This is the lower half of a single-use culture dish. It holds the medium and carries a loose lid. Heights are from the plane it stands on, diameters about its axis.

- Hold 15 mL, poured at up to 65 °C, without spilling at 8° of tilt; at least 18 cm² of clear floor.
- Fillers need the wall 54 to 65 mm across all the way up, and 13 to 20 mm high.
- The lid seats on the rim at 13.0 mm, on three radial pads 0.46 mm wide at 120°. Its skirt is 58.3 mm across inside at the rim and reaches down to 6.5 mm.
- It also stands on another dish's lid, inside a raised ring 56.7 mm across and 0.5 mm high. It must stay inside and not stick when wet.
- Load on the rim: 4.0 N. Finger pinch: 3 N.
- Irradiated at 10 to 30 kGy; wiped with 70% ethanol.
- At most 3.4 g; 5 million a year.

The floor must be clear and survive irradiation, so I use medical crystal polystyrene, injection moulded. The rim is 56 mm across; 4.5° of draft then leaves 54.1 mm at the heel, just inside the fillers' limit.

Fifteen millilitres stands 6.8 mm deep, 5.1 mm below the rim, and reaches the lip at just over 10°. The wall is 0.75 mm to resist the pinch and the floor 0.6 mm to save weight: 2.92 cm³ × 1.05 is 3.1 g.

A foot ring 52 mm across keeps the floor off the bench. At 0.55 mm it is taller than the 0.5 mm ring on the lid below, so the heel passes over and the foot's flank makes the stop. Five gaps of about 5 mm let air under it. It sits beneath the floor's inside corner, clear of the view.

The mould parts where the rim's outer rounding begins, which keeps the gate off the lid's seat.

The part in CadQuery (millimetres):

```python
"""Base."""

from math import radians, tan
import cadquery as cq

WALL = 0.75  # takes the pinch
PANE = 0.6  # floor
CORNER_R = 0.6  # outside of heel
INNER_R = 0.5  # inside of heel
EDGE_R = 0.15  # rim
RIB_W = 0.5  # feet at the root, as thin as will fill, against sink
RIB_DRAFT = 5
ROOT_R = 0.15  # blend at the root of the feet
BASE_D = 56  # at the rim
BASE_H = 13  # holds 15 mL with 5 of freeboard
BASE_DRAFT = 4.5
FOOT_D = 52  # centre line of the foot ring
FOOT_H = 0.55  # the heel clears the ring on the lid below, and the foot's flank stops against it
FOOT_R = 0.15
NOTCHES = 5  # let air under a stacked dish
NOTCH_ANGLE = 12  # between the centres of the feet's round ends


def cup_section(d, closed_z, open_z, draft):
    """Half section of a cup: d across at its open end, narrowing by draft toward its closed end."""
    inner_z = closed_z + (PANE if open_z > closed_z else -PANE)
    lean = tan(radians(draft))
    rim_out, rim_in = (d / 2, open_z), (d / 2 - WALL, open_z)
    corner_out = (d / 2 - lean * abs(open_z - closed_z), closed_z)
    corner_in = (d / 2 - WALL - lean * abs(open_z - inner_z), inner_z)
    return [(0, closed_z), corner_out, rim_out, rim_in, corner_in, (0, inner_z)]


# Floor and wall
base = (
    cq.Workplane("XZ")
    .polyline(cup_section(BASE_D, FOOT_H, BASE_H, BASE_DRAFT))
    .close()
    .revolve(360, (0, 0, 0), (0, 1, 0))
)
base = base.edges(cq.selectors.NearestToPointSelector((0, 0, FOOT_H + PANE))).fillet(INNER_R)
base = base.edges("<Z").fillet(CORNER_R)
base = base.faces(">Z").edges().fillet(EDGE_R)

# Foot ring: arcs with an air notch between each two
foot_angle = 360 / NOTCHES - NOTCH_ANGLE
foot_x = FOOT_D / 2
root = RIB_W / 2
tip = root - FOOT_H * tan(radians(RIB_DRAFT))
foot = (
    cq.Workplane("XZ")
    .polyline([(foot_x - root, FOOT_H), (foot_x - tip, 0), (foot_x + tip, 0), (foot_x + root, FOOT_H)])
    .close()
    .revolve(foot_angle, (0, 0, 0), (0, 1, 0))
)
# Round ends: half cones about the ends of the centre line
start_end = (
    cq.Workplane("XZ")
    .polyline([(foot_x, FOOT_H), (foot_x - root, FOOT_H), (foot_x - tip, 0), (foot_x, 0)])
    .close()
    .revolve(180, (foot_x, 0, 0), (foot_x, 1, 0))
)
far_end = (
    cq.Workplane("XZ")
    .polyline([(foot_x, FOOT_H), (foot_x, 0), (foot_x + tip, 0), (foot_x + root, FOOT_H)])
    .close()
    .revolve(180, (foot_x, 0, 0), (foot_x, 1, 0))
    .rotate((0, 0, 0), (0, 0, 1), foot_angle)
)
foot = foot.union(start_end).union(far_end)
for i in range(NOTCHES):
    base = base.union(foot.rotate((0, 0, 0), (0, 0, 1), NOTCH_ANGLE / 2 + i * 360 / NOTCHES))

# The heel's full circle lies at the same height as the feet's roots, but is far longer
base = (
    base.edges()
    .filter(lambda e: abs(e.Center().z - FOOT_H) < 1e-3 and e.Length() < FOOT_D)
    .fillet(ROOT_R)
)
base = base.faces("<Z").edges().fillet(FOOT_R)

result = base
```
